This is the fixed base of a robot arm, 150 a year. Datum: mounting face on the swing axis, z up.

- Stand plate, 1,070 by 1,150, with a 420 opening on the axis: eight M20 bolts at (±368, ±370) and (±310, ±432).
- Slewing ring, 690 across: its inner ring at z 312, bore 480, outside 580, 16 M12 on a 530 circle; its outer ring turns from z 322 up.
- Swing reducer inside it, 440 across: its 340 face with a 2.8 shim lands at z 187.2; 20 M16 on a 280 circle, from below.
- Cable tube, 80, on the axis; lip seal 100 by 10.
- Covers 370 by 240 at x ±418, z 158: hands in front (+x), sockets behind.
- Stop post at radius 378, −157°: shank 75 by 110, top at z 207, side load 140 kN at z 358.
- Under the reducer: M10 grease port (71, 71), harness clamp (−150, 125), switch (0, −115), earth screw (−115, 0).

The arm tilts it with 25 kN m, double in an emergency stop.

A closed drum carries tilting best, and at 150 a year a pattern pays, so the base is sand cast in grey iron, sole down over one core. The drum is 936 mm across with flats for the covers, a 16 mm wall and a 20 mm deck.

The reducer hangs in a well of 228 mm radius, which widens upward and stays 10 mm clear of it. The well's floor is 27.2 mm thick, which with the shim gives the screws 30 mm of grip, and the room below lets a wrench in. A spigot 479.8 across and 6 high centres the ring.

Each corner has a pad, 45 mm thick under its two bolts. The cover openings are 306 by 176 mm, but the stop post's boss fills about 60 mm of the rear one's width, which leaves 245 mm. The front one has R70 corners, since the overhang stresses them most; the rear one has R25, to clear the sockets.

The post's shank sits in a 150 mm boss under the deck, with 37.5 mm of iron round it, but only 28 mm toward the rear flat. The sole and the face under the reducer's screw heads are cut first, from below, then all the swing axis's upper seats in one set-up.

The model, in CadQuery:

```python
"""Base."""

import math
import cadquery as cq

DRAFT = 1.2  # sand castings
STOCK = 3  # left on cast faces that are machined
EDGE = 10  # radius of cast edges
LEAD_IN = 0.5  # chamfer on turned ends
LARGE_SLIP = 0.2
PITCH = {4: 0.7, 6: 1, 8: 1.25, 12: 1.75}
TAP_DRILL = {4: 3.3, 6: 5, 8: 6.8, 12: 10.2}
CLEARANCE = {16: 17.5, 20: 22}
PORT = 10  # an M10 plug closes the grease port
SIDES = (1, -1)  # +x first


def polar(radius, angle):
    return radius * math.cos(math.radians(angle)), radius * math.sin(math.radians(angle))


def ring(radius, count, start=0):
    return [polar(radius, start + 360 * k / count) for k in range(count)]


def corners(x, y):
    return [(x, y), (-x, y), (-x, -y), (x, -y)]


def level(z, x=0, y=0):
    return cq.Plane((x, y, z), (1, 0, 0), (0, 0, 1))


def under(z, x=0, y=0, x_dir=(1, 0, 0)):
    return cq.Plane((x, y, z), x_dir, (0, 0, -1))


def thread_depth(size, length, grip):
    return math.ceil(length - grip + 2 * PITCH[size])


SWING_POSE = -90
DRUM_R, DRUM_FLAT, DRUM_H, DRUM_WALL, DECK_T = 468, 418, 288, 16, 20
STEP_R, STEP_Z, RACE_R, RACE_Z = 410, 300, 300, 312
SOLE_R, SOLE_H, RELIEF_W, RELIEF_H = 110, 45, 370, 22
PAD_IN, PAD_SLOPE = 175, ((440, 130), (590, 66))  # the corner pads fall away from the drum
WELL_R, WELL_Z, WELL_T = 228, 190, 30  # holds the swing reducer
SWING_SHIM = 2.8  # ground to the measured gap, so that the slewing ring alone carries the turret
BASE_BOLTS = corners(368, 370) + corners(310, 432)  # M20
SPOT_FACE = 44
HATCH_W, HATCH_H, HATCH_Z, HATCH_RIM = 370, 240, 158, 32
HATCH_CORNERS = (70, 25)  # of the openings: the arm's overhang loads the front one's, and the rear one's clear the sockets
HATCH_BOLTS = corners(170, 104) + [(0, 104), (0, -104), (170, 0), (-170, 0)]  # M6
LEAN = math.radians(DRAFT)
HATCHES = [
    cq.Plane(
        (s * (DRUM_FLAT - HATCH_Z * math.sin(LEAN)), 0, HATCH_Z * math.cos(LEAN)),
        (0, s, 0),
        (s * math.cos(LEAN), 0, math.sin(LEAN)),
    )
    for s in SIDES
]
STOP_R = 378
STOP_ANGLE = -157
STOP_AT = polar(STOP_R, STOP_ANGLE)
STOP_NECK_Z = (-90, 14)
STOP_SHANK, STOP_BOSS = (75, 110), (150, 135)  # across and long; the boss hangs under the deck
STOP_COLLAR, STOP_RECESS, STOP_DRIFT = (82, 3), 88, 36  # a bent post is driven out through the hole in the boss's floor
STOP_DISH = 116  # in the step, for the head to lean into
STOP_SUNK = STOP_COLLAR[1] - STOP_NECK_Z[0]
STOP_FOOT_Z = STEP_Z - STOP_SUNK
CLAMP_AT = (-150, 125)  # under the well
CARRIER, PILOT = 340, 140  # of the swing reducer
SWING_OUT_BOLTS = [spot for k, spot in enumerate(ring(140, 24)) if k % 6]  # M16
PILOT_H = 5
TUBE_SEAL = (80, 100, 10)
SLEW_BORE = 480
SLEW_SPIGOT_H = 6
SLEW_IN_BOLTS = ring(265, 16, 11.25)  # M12
DOG_FROM = -82
DOG_TO = -52
DOG_R = 400
DOG_MIDDLE = (DOG_FROM + DOG_TO) / 2
SWITCH_NOSE = (25, 45)
SWITCH_GAP = 2
LOBE_R = 68
SWING_INLET_SPOT = polar(100, 45)
WELL_FACE_Z = WELL_Z - SWING_SHIM


def spun(profile):
    """A profile (radius, z) revolved about z."""
    return cq.Workplane("XZ").polyline(profile).close().revolve(360, (0, 0, 0), (0, 1, 0))


def rounded(width, height, radius):
    return cq.Sketch().rect(width, height).vertices().fillet(radius)


def post(plane, d, height, spots=((0, 0),)):
    """Cylinders standing on a plane."""
    return cq.Workplane(plane).pushPoints(list(spots)).circle(d / 2).extrude(height)


def bore(plane, d, depth, spots=((0, 0),)):
    return post(plane, d, -depth, spots)


def tapped(plane, size, depth, spots=((0, 0),)):
    drilled = bore(plane, TAP_DRILL[size], depth + 2 * PITCH[size], spots)
    return drilled.union(bore(plane, size, depth, spots))


def bored(d, depth):
    """A machined bore with its lead-in, down from z = 0."""
    r = d / 2
    return spun([(0, -depth), (r, -depth), (r, -LEAD_IN), (r + LEAD_IN, 0), (0, 0)])


def drum_plan(shrink=0):
    return (
        cq.Sketch()
        .circle(DRUM_R - shrink)
        .rect(2 * (DRUM_FLAT - shrink), 3 * DRUM_R, mode="i")
        .vertices()
        .fillet(25)
    )


def bolt_room():
    """Room for the bolt heads, with sharp corners all the way up."""
    height, taper = 100, 5
    outline = [(275, 425), (362, 335), (450, 335), (450, 500), (275, 500)]
    foot = cq.Wire.makePolygon([cq.Vector(x, y, SOLE_H + 2) for x, y in outline], close=True)
    rim = foot.offset2D(height * math.tan(math.radians(taper)), "intersection")[0]
    room = cq.Solid.makeLoft([foot, rim.translate(cq.Vector(0, 0, height))], True)
    return cq.Workplane(obj=room).mirror("YZ", union=True).mirror("XZ", union=True)


def base_rough():
    """The base as its pattern forms it, drawn upward off the sole."""
    lean, floor, top = math.tan(LEAN), WELL_FACE_Z + STOCK, RACE_Z + SLEW_SPIGOT_H + STOCK
    pads = (
        cq.Workplane(level(-STOCK))
        .placeSketch(rounded(2 * (DRUM_FLAT - 1), 2 * (DRUM_R + 2), SOLE_R))
        .extrude(PAD_SLOPE[0][1] + STOCK, taper=DRAFT)
        .intersect(spun([(0, -STOCK), (PAD_SLOPE[1][0], -STOCK), *PAD_SLOPE[::-1], (0, PAD_SLOPE[0][1])]))
        .cut(cq.Workplane(level(SOLE_H)).rect(2 * PAD_IN, 3 * DRUM_R).extrude(100, taper=-3))
        .cut(bolt_room())
    )
    return (
        cq.Workplane(level(-STOCK))
        .placeSketch(drum_plan(-STOCK * lean))
        .extrude(DRUM_H + STOCK, taper=DRAFT)
        .faces(">Z")
        .edges()
        .fillet(EDGE)
        .union(pads)
        .union(spun([(0, DRUM_H - 5), (STEP_R, DRUM_H - 5), (STEP_R - 4, STEP_Z), (RACE_R + 2, STEP_Z), (RACE_R, RACE_Z + STOCK), (0, RACE_Z + STOCK)]))
        .union(spun([(0, RACE_Z), (SLEW_BORE / 2 + STOCK + 1, RACE_Z), (SLEW_BORE / 2 + STOCK, top), (0, top)]))
        .cut(spun([(0, floor), (WELL_R - 6, floor), (WELL_R, floor + 7), (WELL_R + 4, top), (0, top)]))
    )


def base_core():
    """The room under the deck, the two hatch openings and the relief between the pads."""
    floor = WELL_Z - WELL_T - STOCK
    core = (
        cq.Workplane(level(-10))
        .placeSketch(drum_plan(DRUM_WALL))
        .extrude(DRUM_H - DECK_T + 10, taper=DRAFT)
        .faces(">Z")
        .edges()
        .fillet(EDGE)
        .cut(spun([(0, floor), (WELL_R + 6, floor), (WELL_R + 18, floor + 12), (WELL_R + 22, DRUM_H - DECK_T - 10), (WELL_R + 34, DRUM_H - DECK_T + 2), (0, DRUM_H)]))
    )
    for hatch, corner in zip(HATCHES, HATCH_CORNERS):
        core = core.union(
            cq.Workplane(hatch)
            .placeSketch(rounded(HATCH_W - 2 * HATCH_RIM, HATCH_H - 2 * HATCH_RIM, corner))
            .extrude(2 * DRUM_WALL, both=True)
        )
    foot = level(STOP_FOOT_Z, *STOP_AT)
    return (
        core.cut(cq.Workplane(foot).circle(STOP_BOSS[0] / 2).extrude(STOP_BOSS[1], both=True))
        .union(cq.Workplane(foot).circle(STOP_SHANK[0] / 2 - STOCK).extrude(STOP_SHANK[1] + 1, both=True))
        .union(bore(foot, STOP_DRIFT, STOP_BOSS[1] + 5))
        .union(post(level(STOP_FOOT_Z + STOCK, *STOP_AT), STOP_RECESS - 2 * STOCK, STOP_SUNK + 10))
        .union(cq.Workplane().box(RELIEF_W, 2 * (DRUM_R + 20), 2 * RELIEF_H).edges("|Y").fillet(8))
        .union(post(level(floor - 1), TUBE_SEAL[1] - 2 * STOCK, WELL_T + 20))
    )


part = base_rough().cut(base_core())

# the sole
part = part.cut(cq.Workplane(level(-100)).rect(2000, 2000).extrude(100))

# slewing ring face: the spigot's top, and then the face round it
face_r, spigot_r, spigot_z = RACE_R + 5, (SLEW_BORE - LARGE_SLIP) / 2, RACE_Z + SLEW_SPIGOT_H
part = part.cut(
    spun([(WELL_R, spigot_z), (face_r, spigot_z), (face_r, spigot_z + 2 * STOCK), (WELL_R, spigot_z + 2 * STOCK)])
).cut(
    spun([(spigot_r, RACE_Z), (face_r, RACE_Z), (face_r, spigot_z), (spigot_r - LEAD_IN, spigot_z), (spigot_r, spigot_z - LEAD_IN)])
)

part = (
    part
    # reducer face
    .cut(post(level(WELL_FACE_Z), CARRIER + 10, 2 * STOCK))
    # face under the screw heads
    .cut(post(under(WELL_Z - WELL_T), CARRIER - 30, 2 * STOCK))
    # washer seats
    .cut(post(level(SOLE_H), SPOT_FACE, 2 * STOCK, BASE_BOLTS))
    # room for the reducer's pilot: the slewing ring sets the axis, and the output is screwed down last
    .cut(bored(PILOT + 1, PILOT_H - 1).translate((0, 0, WELL_FACE_Z)))
    # tube seal seat
    .cut(bored(TUBE_SEAL[1], WELL_T).translate((0, 0, WELL_FACE_Z)))
    # dish for the stop block's head
    .cut(post(level(DRUM_H + 1, *STOP_AT), STOP_DISH, STEP_Z - DRUM_H))
    # recess for the stop block's neck and collar
    .cut(post(level(STOP_FOOT_Z, *STOP_AT), STOP_RECESS, STOP_SUNK))
    # stop block seat
    .cut(bored(STOP_SHANK[0], STOP_SHANK[1] + 1).translate((*STOP_AT, STOP_FOOT_Z)))
)

part = (
    part
    # for range stops and fixtures
    .cut(bore(level(STEP_Z), 10, STEP_Z - DRUM_H + DECK_T, ring(380, 8)))
    .cut(bore(level(SOLE_H), CLEARANCE[20], SOLE_H, BASE_BOLTS))
    .cut(tapped(level(RACE_Z), 12, thread_depth(12, 45, 23), SLEW_IN_BOLTS))
    .cut(bore(under(WELL_Z - WELL_T), CLEARANCE[16], WELL_T, SWING_OUT_BOLTS))
)
for hatch in HATCHES:
    part = part.cut(tapped(hatch, 6, DRUM_WALL + 3, HATCH_BOLTS))

switch_seat = under(WELL_Z - WELL_T, *polar(-LOBE_R - SWITCH_GAP - SWITCH_NOSE[1], -SWING_POSE), x_dir=(0, 1, 0))
clamp_seat = under(WELL_Z - WELL_T - STOCK, *CLAMP_AT, x_dir=(0, 1, 0))
part = (
    part
    # grease port
    .cut(bore(under(WELL_Z - WELL_T, *SWING_INLET_SPOT), PORT, WELL_T - SWING_SHIM))
    # earth bolt
    .cut(tapped(under(WELL_Z - WELL_T, -115), 8, thread_depth(8, 16, 2)))
    # swing switch
    .cut(tapped(switch_seat, 4, thread_depth(4, 30, 22), [(18, 0), (-18, 0)]))
    # harness clamp
    .cut(tapped(clamp_seat, 8, thread_depth(8, 120, 104), [(48, 0), (-48, 0)]))
    # one of two marks, here and on the turret, which stand in line at the swing's zero
    .cut(bore(level(STEP_Z, *polar(DOG_R + 2, DOG_MIDDLE - SWING_POSE)), 4, 3))
)

result = part
```
